- Closes one end of a scrubbing deck and carries a belt drive. 2,000 a year.
- Datum: driven roller's axis on the inner face, 33 mm above the floor. Positions are (forward, up).
- Bearing carrier at (0, 0): 16 mm spigot, three M3 on a 26 mm circle.
- Motor at (44, 44.4): 22 mm pilot, three M3 on a 32 mm circle.
- The pulleys run 4.6 mm outside the datum. Belt pull is up to 280 N.
- A second roller, 66 mm across, is drawn out through the plate at (88, 0). Its cap's M4 screw is at (46, −17).
- Deck housing: M4 at (118, 32), (44, 14) and (−29, 30). Water bar: M6 at (44, 0).
- A belt cover stands on the outer face. Its 2 mm wall runs round both axes and the line between them, with its outside 21 mm away. Its M4 screw is threaded into the plate at (22, 22.2).
- A squeegee slides out past the rear, its nearest point at −39.3.
- A litter box's ear hooks in from behind at 137.8 forward, its tip 12 mm inboard of the datum, heights −5 to 27.
- Wet.

Motor and roller share one plate, so the laser sets their 62.5 mm centres and the belt needs no tensioner.

The plate is 4 mm 5052-H32, which bends without cracking. With the pulleys only 0.6 mm outside it, no screw head under the belt may stand proud. The M3 heads sink 1.7 mm and leave 2.3 mm of metal under them.

The plate also closes the back of the belt cover. With only a round head about the motor, the metal would end 14.6 mm from the belt's line where the head meets the top edge, at (22, 43), but the cover's wall only starts at 19 mm. That would leave a hole of about 10 × 4 mm beside the running belt. So this corner is filled up to a straight edge from (28, 60) to (12, 43), which runs 22 mm from the belt's line, 1 mm outside the cover.

The second roller leaves through an arch of 34.5 mm radius, open at the bottom, with 1.5 mm round the bristles. Its cap screw is undone often, so it runs in a pressed-in nut and not in a thread in the aluminium.

The rear edge stops 37 mm behind the datum, 2.3 mm clear of the squeegee. The lower edge stays 8 mm off the floor. One flange is bent inward at the front, and the litter box's ear hooks behind it with 4 mm of overlap. The plate is tumbled, then powder-coated.

The model, in OpenSCAD:

```openscad
// Left end plate. x points outward, y to the rear and z up from the floor; the brief's datum is at (260, -150, 33).

$fn = 96;
eps = 0.01;

DRIVE_Y = -194;  // the roller motors' axis
CLEAR = [[3, 3.4], [4, 4.5], [6, 6.6]];  // clearance holes: thread size, diameter
CLINCH_HOLE = 5.4;  // for an M4 self-clinching nut
SQUEEGEE_Y = -94;

ROLLER_Z = 33;
SWEEP_Y = -238;
SCRUB_Y = -150;
DECK_X = 260;  // inner faces of the end plates
PLATE_T = 4;
BELT_PITCH = 5;
BELT_TEETH = 45;
PULLEY_TEETH = 20;
BELT_C = (BELT_TEETH - PULLEY_TEETH) * BELT_PITCH / 2;
DRIVE_Z = ROLLER_Z + sqrt(pow(BELT_C, 2) - pow(SCRUB_Y - DRIVE_Y, 2));
BELT_SLANT = acos((SCRUB_Y - DRIVE_Y) / BELT_C);
MOTOR_PILOT = 22;
MOTOR_PCD = 32;
CARRIER_SPIGOT = 16;
CARRIER_PCD = 26;
PORTS = [[-268, 65], [DRIVE_Y, 47], [-121, 63]];  // screw ports of the housing
IDLER_R = 34.5;
CAP_SCREW = [42, -17];
COVER_R = 21;
edge = 244;         // inner edge of the dust box's hook
heights = [16, 68]; // and its heights

t = PLATE_T;
front = -284;
back = SQUEEGEE_Y - 19;  // the squeegee is drawn out behind the left plate
low = 8;
high = 76;

function clear(d) = lookup(d, CLEAR);

function arc(c, r, from, to, n = 24) =
    [for (i = [0:n]) let (a = from + (to - from) * i / n) c + r * [cos(a), sin(a)]];

// From the plate's frame (x to the rear, y up, z outward) to its place
module sideways(x) {
    translate([x, 0, 0]) rotate([90, 0, 90]) children();
}

// In the plate's frame, at the motor's axis: x points to the driven roller
module belt_frame() {
    translate([DRIVE_Y, DRIVE_Z]) rotate(-BELT_SLANT) children();
}

module on_circle(d, count = 3, turn = 0) {
    for (k = [0:count - 1])
        rotate(turn + 360 * k / count) translate([d / 2, 0]) children();
}

module outline() {
    nose_r = 6;
    hull() {
        translate([front + 6, low + 6]) circle(6);
        translate([back - 2, low + 2]) circle(2);
        translate([back - 2, high - 2]) circle(2);
        translate([front + 10 + nose_r * tan(atan2(high - heights[1], 10) / 2), high - nose_r])
            circle(nose_r);
        polygon([[front, heights[1]], [front, low + 6], [front + 10, heights[1]]]);
    }
    // closes the belt cover, and stands out 1 all round it
    belt_frame() hull()
        for (x = [0, BELT_C]) translate([x, 0]) circle(COVER_R + 1);
}

module openings() {
    translate([DRIVE_Y, ROLLER_Z]) circle(d = clear(6));
    belt_frame() {
        circle(d = MOTOR_PILOT + 0.2);
        translate([BELT_C, 0]) circle(d = CARRIER_SPIGOT + 0.2);
        translate([BELT_C / 2, 0]) circle(d = 4);
    }
    // the roller comes out through this arch
    translate([SWEEP_Y, ROLLER_Z]) {
        circle(IDLER_R, $fn = 180);
        translate([-IDLER_R, -ROLLER_Z]) square([2 * IDLER_R, ROLLER_Z]);
        translate(CAP_SCREW) circle(d = CLINCH_HOLE);
    }
}

// Countersunk hole for thread size d, sunk from the outer face
module countersunk(d) {
    sink = (2.24 * d - clear(d)) / 2;
    translate([0, 0, -eps]) cylinder(d = clear(d), h = t + 2 * eps);
    translate([0, 0, t - sink])
        cylinder(d1 = clear(d), d2 = 2.24 * d + 2 * eps, h = sink + eps);
}

module plate() {
    difference() {
        linear_extrude(t) difference() {
            outline();
            openings();
        }
        belt_frame() {
            translate([BELT_C, 0]) on_circle(CARRIER_PCD) countersunk(3);
            on_circle(MOTOR_PCD, 3, 60) countersunk(3);
        }
        for (at = PORTS) translate(at) countersunk(4);
    }
}

// Holds the dust box: a flat across y, and the bend that joins it to the plate
module hook() {
    bend = [DECK_X - t, front];
    intersection() {
        translate([0, 0, heights[0] - 1])
            linear_extrude(heights[1] - heights[0] + 2)
                polygon(concat(
                    [[edge - 1, front - 2 * t]],
                    arc(bend, 2 * t, -90, 0),
                    [[DECK_X + t, front + eps], [DECK_X, front + eps]],
                    arc(bend, t, 0, -90),
                    [[edge - 1, front - t]]
                ));
        translate([0, front + 1, 0]) rotate([90, 0, 0])
            linear_extrude(2 * t + 2)
                hull() {
                    for (z = [heights[0] + 3, heights[1] - 3])
                        translate([edge + 3, z]) circle(3);
                    translate([DECK_X, heights[0]])
                        square([t + 1, heights[1] - heights[0]]);
                }
    }
}

union() {
    sideways(DECK_X) plate();
    hook();
}
```
